About 0.25 m³/s of room air enters an air-cooled laboratory chiller through this front wall, by openings no wider than 6 mm. In mm from the centre line (right positive, seen from the front), the floor (z) and back from the wall's outer face (depth), it meets a base flange at depth 1.2 with M5 threads at 0 and ±133, z 89.4, above brake pedals that stick out at z 54.5; an air filter at depth 7.5 to 16.7, which slides out to the right below z 430; a console from z 432 to 552, 344 wide up to z 541.6 and widening from there to 356 at z 549, whose floor reaches depth 40; and a tray with M5 threads at 10 and 140, depth 32, under that floor. Side panels 361.6 apart hang at z 572.3 from depth 11 rearward, the cover hooks in with a lip at z 555 to 556.2 down to depth 9, and yearly need is 2,000.

Louvres lanced from the sheet let air in and screen the filter from view, without added parts. There are 115, each a 61.5 x 9.5 mm mouth with a blade leaning inward at 35 degrees, which narrows the gap to 4.3 mm. The open area is 115 x 61.5 x 4.3 mm = 0.030 m², so air passes at 0.25 / 0.030 = 8 m/s. The blades end 0.9 mm short of the filter.

The wall is 1.21 mm DC01 steel, cut, bent and powder coated. It stops at z 70, 15 mm above the pedals. Its sides return 19 mm; the right one is cut back to 7 mm up to z 433, so that the filter can slide out.

Below the console the sheet folds back as a 40 mm shelf, which carries the console and is screwed to the tray. Narrow uprights run on beside it, notched for the cover's lip, and end in ledges for the side panels.

The part in build123d (millimetres):

```python
"""Front panel. Seen from the front, x runs to the left; y runs forward, with the wall's outer face at 620; z is up from the floor."""

from itertools import pairwise
from build123d import *

WIDTH = 368
DEPTH = 620
HEIGHT = 575
T, BASE_T = 1.21, 3.42  # 18 and 10 gauge, bent to an inner radius of one thickness
CORNER = 2 * T + 0.3  # a flange ends so far short of the next wall
SCREW_HOLE = 5.5
SIDE_X = 182
SIDE_Y = (48, 609)
LEDGE_X = 156
SIDE_TOP = HEIGHT - T - 0.15
WALL_X, WALL_TOP = SIDE_X - T, SIDE_TOP - T - 0.15  # rear and front panel
FRONT_RETURN = 19
HOOK_Y = 616
HOOK_Z = 557.5
CASTOR_H = 70
DECK = CASTOR_H + BASE_T
KERB = DECK + 25  # the base's front flange turns up, and leaves the pedals free
COLUMN_PITCH = 68.3
COLUMNS = [COLUMN_PITCH * i for i in range(-2, 3)]
LOUVRE_W, LOUVRE_L, LOUVRE_RISE = 61.5, 9.5, 35
LOUVRES = [(x, DEPTH, 389 - 12.7 * i) for x in COLUMNS for i in range(23)]
CONSOLE_X = 172
CONSOLE_TOP = 552
CREASE = 541
SHELF = 432
SHELF_Y = 580
COIL_FRONT = 603
FILTER_SLOT = (COIL_FRONT - 0.5, COIL_FRONT + 10)
X, Y, Z = Vector(1, 0, 0), Vector(0, 1, 0), Vector(0, 0, 1)
CUT = Mode.SUBTRACT


def at(point, z, x=None):
    """A place whose z axis points along z."""
    return Location(Plane(origin=point, x_dir=x or (Y if abs(z.X) > 0.5 else X), z_dir=z))


RIVETS = [at((x, T, 54), -Y) for x in (-133, 0, 133)]
FRONT_SCREWS = [at((p.position.X, DEPTH - T, KERB - 9), Y) for p in RIVETS]
SHELF_SCREWS = [at((x, SHELF_Y + 8, SHELF), Z) for x in (-140, -10)]


def pad(width, length, z0, z1, r=0, centre=(0, 0), mode=Mode.ADD, plane=Plane.XY):
    with BuildSketch(plane.offset(z0)) as outline:
        with Locations(centre):
            RectangleRounded(width, length, r) if r else Rectangle(width, length)
    extrude(outline.sketch, z1 - z0, mode=mode)


def prism(plane, corners, start, end, mode=Mode.ADD):
    with BuildSketch(plane.offset(start)) as outline:
        Polygon(*corners, align=None)
    extrude(outline.sketch, end - start, dir=plane.z_dir, mode=mode)


def folded(plane, corners, start, end, t=T):
    """Bent sheet. The corners trace one face of its section; the metal lies to their left."""
    points = [Vector(c) for c in corners]
    left = [Z.cross(b - a).normalized() for a, b in pairwise(points)]
    inner = [p + (u + v) * (t / (1 + u.dot(v))) for p, u, v in zip(points, left[:1] + left, left + left[-1:])]
    with BuildSketch(plane.offset(start)) as section:
        Polygon(*points, *inner[::-1], align=None)
        for p, q, (u, v) in zip(points[1:], inner[1:], pairwise(left)):
            for corner, radius in zip((q, p) if u.cross(v).Z > 0 else (p, q), (t, 2 * t)):
                fillet(section.vertices().sort_by_distance(corner)[0], radius)
    extrude(section.sketch, end - start, dir=plane.z_dir)


def holes(places, d, reach=4):
    with Locations(*places):
        Cylinder(d / 2, 2 * reach, mode=CUT)


def ledges(first, last):
    for s in (-1, 1):  # the tops of the returns, turned in
        folded(Plane.XZ, [(s * WALL_X, WALL_TOP - 10), (s * WALL_X, WALL_TOP), (s * LEDGE_X, WALL_TOP)][::s], -first, -last)


def filter_slot(first, last):
    pad(6, last - first, 0, SHELF + 1, centre=(-WALL_X, (first + last) / 2), mode=CUT)


jamb, tongue = CONSOLE_X + 0.3, CONSOLE_X - CORNER
opening = [(jamb, SHELF - 6), (jamb, CREASE), (WALL_X - CORNER, CONSOLE_TOP - 3.5), (WIDTH, CONSOLE_TOP - 3.5), (WIDTH, HEIGHT)]
back = DEPTH - FRONT_RETURN
with BuildPart() as panel:
    folded(Plane.XY, [(WALL_X, back), (WALL_X, DEPTH), (-WALL_X, DEPTH), (-WALL_X, back)], CASTOR_H, WALL_TOP - CORNER)
    filter_slot(back, FILTER_SLOT[1])
    ledges(back, HOOK_Y - 3)
    prism(Plane.XZ, opening + [(-x, z) for x, z in reversed(opening)], -DEPTH, -HOOK_Y, CUT)
    pad(WIDTH, 20, CONSOLE_TOP - 3.5, HOOK_Z, centre=(0, SIDE_Y[1] + 10), mode=CUT)
    folded(Plane.YZ, [(DEPTH, SHELF - 10), (DEPTH, SHELF), (SHELF_Y, SHELF)], -tongue, tongue)
    holes(FRONT_SCREWS + SHELF_SCREWS, SCREW_HOLE + 0.5)
    with Locations(LOUVRES):
        Box(LOUVRE_W, 4 * T, LOUVRE_L, mode=CUT)
    with Locations([Pos(x, y - T / 2, z - LOUVRE_L / 2) * Rot(X=LOUVRE_RISE) for x, y, z in LOUVRES]):
        Box(LOUVRE_W, T, LOUVRE_L, align=(Align.CENTER, Align.CENTER, Align.MIN))

result = panel.part
```
